Design the innermost drive shaft of a robot's forearm. It links a motor coupling to a bevel gear in the wrist, ahead of a 99:1 gearbox.

All positions from the coupling's front face, positive forward:
- Coupling: 12 mm bore, takes 20 mm of shaft behind 0; key 4 × 4 × 16 centred at −8.5.
- Four steady bearings, 12 mm bore, 4 wide, starting at 4.5, 306.5, 608.5 and 910.5; the shaft slides through them.
- Lip seal for 12 mm, from 916.5 to 919.5. The shaft enters it rear end first.
- Bevel gear: 12 mm bore, back at 959, pushed rearward; a 0.5 mm shim lies behind it; like key centred at 970.5.
- Front bearing: 12 mm bore, from 1,038.5 to 1,044.5. It locates the shaft both ways.
- Peak 8.2 Nm; 5,300 rpm.
- Make 600 a year.

All the bores are 12 mm, so the shaft is one plain bar: C45, sawn to 1,064 mm and ground all along to 11.98 mm, which slides through the bearings.

At a key seat, 2.5 mm deep, I count only the 9.5 mm that is left: 16 × 8,200 / (π × 9.5³) = 49 MPa. Over the 0.98 m between the keys the shaft twists about 2.8° at peak, but the gearbox divides that by 99, to 0.03° at the tool. Between steady bearings 302 mm apart it would whirl at about 15,900 rpm, three times its speed.

Two grooves, 11.5 mm across, take circlips behind the gear's shim and behind the front bearing. An M5 thread in the front end takes a screw and washer that clamp the bearing against its circlip.

The rear end has a 20° cone down to 10 mm, and the edges of the key seat there are broken, to spare the seal's lip. A thin fitting sleeve covers that seat while it goes through the seal. The lip's track is hardened.

The model, in CadQuery:

```python
"""A6 shaft. z points forward; the coupling's front face lies at z = -354.5."""

import math
import cadquery as cq

ARM_LENGTH = 820
LEAD_IN = 0.6
PITCH = {5: 0.8}
SLIDE = 0.02
CIRCLIPS = {"Circlip 12": (471, 11.5, 15.4, 1)}  # DIN number, bore, diameter, thickness
CROTCH_X = -130
CROSS_X = (-235, -170)  # cross shafts of A5 and A6
BEVEL_BACK = 46
KEY_WIDE, KEY_LONG, KEY_SEAT = 4, 16, 2.5  # DIN 6885 A


def lean(height, degrees):
    return height * math.tan(math.radians(degrees))


def drill_point(d):
    return lean(d / 2, 20)


COUPLING_X = -354.5
NOSE_BEARING_X = CROTCH_X - 6

CONE_ANGLE = 20
A6_BEARING_X = ARM_LENGTH + NOSE_BEARING_X
A6_APEX = ARM_LENGTH + CROSS_X[1]
A6_CIRCLIPS = (A6_APEX - BEVEL_BACK, A6_BEARING_X)  # behind the bevel wheel and behind the nose bearing

D, TIP = 12, 10
REAR, FRONT = COUPLING_X - 20, A6_BEARING_X + 5.5
KEYS = [COUPLING_X - 8.5, A6_APEX - 34]


def shaft_profile():
    """Half section (radius, height), with the circlip grooves."""
    r, groove = (D - SLIDE) / 2, CIRCLIPS["Circlip 12"][1] / 2
    cone = lean(r - TIP / 2, 90 - CONE_ANGLE)
    steps = [corner for x in A6_CIRCLIPS for corner in ((r, x - 1.1), (groove, x - 1.1), (groove, x), (r, x))]
    return [(0, REAR), (TIP / 2, REAR), (r, round(REAR + cone, 2)), *steps,
            (r, FRONT - LEAD_IN), (r - LEAD_IN, FRONT), (0, FRONT)]


shaft = cq.Workplane("XZ").polyline(shaft_profile()).close().revolve(360, (0, 0), (0, 1))

# key seats, sunk from the -x side
key_side = cq.Plane(origin=(-D / 2, 0, 0), xDir=(0, 0, 1), normal=(1, 0, 0))
key_seats = (
    cq.Workplane(key_side)
    .pushPoints([(z, 0) for z in KEYS])
    .slot2D(KEY_LONG, KEY_WIDE)
    .extrude(KEY_SEAT)
)
key_lead_in = (
    cq.Workplane(key_side)
    .center(KEYS[0], 0)
    .slot2D(KEY_LONG + 2 * LEAD_IN, KEY_WIDE + 2 * LEAD_IN)
    .extrude(2 * LEAD_IN, taper=45)
)
shaft = shaft.cut(key_seats).cut(key_lead_in)

# end thread
thread, depth = 5, 11
drill = thread - PITCH[thread]
drill_depth = depth + 2 * PITCH[thread]
end_thread = (
    cq.Workplane("XZ", origin=(0, 0, FRONT))
    .polyline([
        (0, 0), (thread / 2, 0), (thread / 2, -depth), (drill / 2, -depth),
        (drill / 2, -drill_depth), (0, -drill_depth - drill_point(drill)),
    ])
    .close()
    .revolve(360, (0, 0), (0, 1))
)

result = shaft.cut(end_thread)
```
